The floor of a hanging bird feeder carries the seed, the suet and everything that stands on it. Measure from its middle, x lengthwise.

- Two end walls, 18 mm thick and 120 mm wide, stand across it, centred at x = ±108. It hangs from them: their feet have pilots for 3.5 mm countersunk screws 42 mm either side of the middle.
- Beyond each wall stands a suet cage 133.4 mm wide, reaching to x = ±159.4. Its staples go 15 mm down into the floor.
- A perch rail lies along each long side, held by two 3.5 mm screws at x = ±71, 9.5 mm above the underside and 30 mm deep.
- Two clear panes, 2 mm thick, stand on feet from x = ±83 outward, 21 mm either side of the middle.
- Load: 150 N between the walls.
- Outdoors all year. Rain must leave both sides of the panes, but seed must stay.
- 20,000 a year, at low cost.

The cages set the plan: 135 mm wide and 325 mm long gives them full support. A planed pine board with its grain lengthwise, cut to length and drilled in a jig, is the cheapest way to get it.

The thickness is 19 mm. That puts the rail screws midway, with nearly 8 mm of wood above and below them, and leaves 4 mm under the staples. Strength isn't the issue: 150 N at mid-span gives 150 x 216 / 4 = 8,100 N·mm, or about 1 N/mm².

Four 3.8 mm holes, countersunk from below, take the wall screws. The long edges have 2.5 mm pilots, 25 mm deep, so that the rail screws don't split them.

Four 6 mm drains lie at x = ±91, right under the pane feet. Each foot parts its drain into two slits of about 2 mm, one inside the hopper and one outside. Water passes, and most seed doesn't.

The part in FreeCAD (millimetres):

```python
"""Floor."""

import FreeCAD as App
import Part
from FreeCAD import Vector

FLOOR_L, FLOOR_W, FLOOR_T = 325, 135, 19
RAIL_SCREW_X = 71
DRAIN_D, DRAIN_X = 6, 91  # a drain under each pane foot, which parts it into slits of 2 for hopper and trough
WALL_SPAN, WALL_T = 198, 18  # between the inner faces; thickness
WALL_SCREW_Y = 42
GROOVE_Y = 21
BODY_SCREW, BODY_PILOT, CLEARANCE_D = (3.5, 45), (2.5, 25), 3.8
WALL_X = (WALL_SPAN + WALL_T) / 2

floor = Part.makeBox(FLOOR_L, FLOOR_W, FLOOR_T, Vector(-FLOOR_L / 2, -FLOOR_W / 2, 0))

holes = []
for sx in (-1, 1):
    for sy in (-1, 1):
        screw = Vector(sx * WALL_X, sy * WALL_SCREW_Y, 0)
        holes.append(Part.makeCylinder(CLEARANCE_D / 2, FLOOR_T, screw))
        holes.append(Part.makeCone(BODY_SCREW[0], 0, BODY_SCREW[0], screw))

        pilot = Vector(sx * RAIL_SCREW_X, sy * FLOOR_W / 2, FLOOR_T / 2)
        holes.append(Part.makeCylinder(BODY_PILOT[0] / 2, BODY_PILOT[1], pilot, Vector(0, -sy, 0)))

        drain = Vector(sx * DRAIN_X, sy * GROOVE_Y, 0)
        holes.append(Part.makeCylinder(DRAIN_D / 2, FLOOR_T, drain))

for hole in holes:
    floor = floor.cut(hole)

result = floor
Part.show(result)
```
